- It couples a sliding wax bath to a fixed pipe: pushing the bath home makes the joint, pulling it out breaks it, without tools.
- Datum: the socket's face, square to the plug's axis. The socket is 16 mm in bore and 20 deep, with a 1.5 mm chamfer at its mouth.
- The bath's rear wall is stainless, 1.21 thick, with a 12.2 mm hole. Its outside stops 3 mm short of the socket's face.
- Inside the bath, a 316 suction pipe, 8 x 6 mm, starts from the plug. The joints to wall and pipe are permanent and tight.
- The seal is an FKM O-ring, 12.6 x 2.
- Molten paraffin at 65 °C, from 70 kPa below to 35 kPa above room pressure; 3.75 L in 300 s through at least 5 mm clear.
- 1,200 a year.

The plug is welded to a stainless wall and a 316 pipe and lives in hot wax, so it is 316 as well. Every surface is round about one axis, so it is turned from bar.

The nose is 15.8 mm, 0.1 clear all round, and 18 long, so it stops 2 mm short of the socket's bottom. Its tip tapers by 1 mm a side to find the mouth. The O-ring groove is 12.6 in diameter and leaves 1.7 mm for the 2 mm cord, a squeeze of 15%. It is 2.5 wide, so the squeezed cord has room. It starts 7 mm inside the socket, well past the chamfer.

A 28 mm flange, 3 thick, covers the hole in the wall and fills the space to the socket's face.

The 12 mm stub reaches through the wall. Its 8.1 mm seat takes 10 mm of pipe and ends at a shoulder, where the 6 mm bores meet. Flow there is 12.5 ml/s / 28 mm² = 0.44 m/s. At 35 kPa the wax pushes the plug out with only 0.035 x 201 = 7 N.

The part in build123d (millimetres):

```python
"""Bath plug, from the outside of the bath's wall; z points into the socket, whose face is at z = 3."""

from build123d import *

SPOUT_D = 28
SOCKET_D = 16
PLUG_FLANGE, PLUG_L, PLUG_STUB, GROOVE_D, GROOVE_W, GROOVE_Z = 3, 18, 10, 12.6, 2.5, 10
PIPE_D, PIPE_BORE = 8, 6


def turned(*profile):
    """A round piece from its outline, as diameter and z."""
    with BuildPart() as piece:
        with BuildSketch(Plane.XZ):
            Polygon(*[(d / 2, z) for d, z in profile], align=None)
        revolve(axis=Axis.Z)
    return piece.part


PLUG_END = PLUG_FLANGE + PLUG_L
NOSE_D, PIPE_SEAT = SOCKET_D - 0.2, PIPE_D + 0.1
PLUG = [(PIPE_BORE, PLUG_END), (NOSE_D - 2, PLUG_END), (NOSE_D, PLUG_END - 2), (NOSE_D, GROOVE_Z + GROOVE_W), (GROOVE_D, GROOVE_Z + GROOVE_W), (GROOVE_D, GROOVE_Z), (NOSE_D, GROOVE_Z),
        (NOSE_D, PLUG_FLANGE), (SPOUT_D, PLUG_FLANGE), (SPOUT_D, 0), (12, 0), (12, -PLUG_STUB), (PIPE_SEAT, -PLUG_STUB), (PIPE_SEAT, 0), (PIPE_BORE, 0)]

result = turned(*PLUG)
```
